In the middle of a camera head's turning joint we want a fastener that also lets a cable through. The cable is 3 mm thick, is threaded from above after the joint is closed, and turns with the joint.

From below, the stack is a standard M8 washer (16 × 1.6), then 12 mm of plate and gear with 8.5 mm holes, then the shaft, which has an M8 thread 14 deep and a wider bore behind it.

Three M4 screws near by normally carry the frame and camera. If they fail, this one must hold 85 N and 11 N·m of tipping about the edge of the shaft's 30 mm flange. It is in plain view from below and gets wet hands and dust. Allow for 150 a year, and tell the fitter how tight to make it.

The cable sets the bore: 4 mm for a 3 mm sheath, with the tip's inner edge broken by 0.8 mm so that it does not cut. That leaves an M8 thread with about 20 mm² of metal at its root.

I turn it from 303 stainless, which machines well and stays bright without plating. At 25 mm under the head it passes washer and stack and engages 11.4 mm of the shaft's 14.

The thin section limits the tightening. At 5 N·m the pull is about 5 / (0.2 × 0.008) = 3.1 kN, or 150 MPa, so 5 N·m is the fitter's limit. Holding the frame alone would take 11 / 0.015 + 85, about 820 N, well inside that.

The head is round, 13 mm across and 8 high, with a 6 mm hex socket 4.4 deep. A 6.2 mm pilot drilled 5 deep gives the rotary broach its start and room for chips, and the bore continues from its floor.

CAD program (build123d, mm):

```python
"""Hollow bolt. It guides the cable and backs up the three pan screws, which carry the load; it is tightened to 5 N m only.

Drawn head up, with z = 0 under the head; in the joint the head is below."""

import math
from build123d import *

CAP_HEAD = {2: (3.8, 1.5), 2.5: (4.5, 2), 4: (7, 3), 5: (8.5, 4), 8: (13, 6)}  # diameter, key
POINT = 140  # drill point
EDGE = 0.5
SLIP = 0.05
BOLT_L = 25
BOLT_HEAD_H = 8
BOLT_BORE = 4
BOLT_KEY, BOLT_KEY_DEEP, BOLT_PILOT, BOLT_PILOT_DEEP = CAP_HEAD[8][1] + SLIP, 4.4, 6.2, 5


def point_length(d):
    return d / 2 / math.tan(math.radians(POINT / 2))


def hex_socket(z, key, depth):
    with BuildSketch(Plane.XY.offset(z)) as socket:
        RegularPolygon(key / 2, 6, major_radius=False)
    extrude(socket.sketch, amount=-depth, mode=Mode.SUBTRACT)


def broken(rows):
    """Rows of (diameter, z[, chamfer]) as points (radius, z); a chamfer on the first or last row is ignored."""
    points, out = [Vector(row[0] / 2, row[1]) for row in rows], []
    for k, row in enumerate(rows):
        if len(row) == 3 and 0 < k < len(rows) - 1:
            out += [points[k] + (points[j] - points[k]).normalized() * row[2] for j in (k - 1, k + 1)]
        else:
            out.append(points[k])
    return [(p.X, p.Y) for p in out]


def half_section(outside, inside=None):
    """The half section of a turned piece from its outside and its bore, each listed along z."""
    inside = inside or [(0, outside[0][1]), (0, outside[-1][1])]
    rows = outside + [row for row in inside[::-1] if row not in outside]
    with BuildSketch(Plane.XZ) as section:
        with BuildLine():
            Polyline(*broken([rows[-1], *rows, rows[0]])[1:-1], close=True)
        make_face()
    return section.sketch


BOLT_OUTSIDE = [(8, -BOLT_L, 0.8), (8, 0), (CAP_HEAD[8][0], 0), (CAP_HEAD[8][0], BOLT_HEAD_H, 0.8)]
BOLT_INSIDE = [
    (BOLT_BORE, -BOLT_L, 0.8), (BOLT_BORE, BOLT_HEAD_H - BOLT_PILOT_DEEP - point_length(BOLT_PILOT - BOLT_BORE)),
    (BOLT_PILOT, BOLT_HEAD_H - BOLT_PILOT_DEEP), (BOLT_PILOT, BOLT_HEAD_H, EDGE)]

with BuildPart() as bolt:
    revolve(half_section(BOLT_OUTSIDE, BOLT_INSIDE), Axis.Z)
    hex_socket(BOLT_HEAD_H, BOLT_KEY, BOLT_KEY_DEEP)

result = bolt.part
```
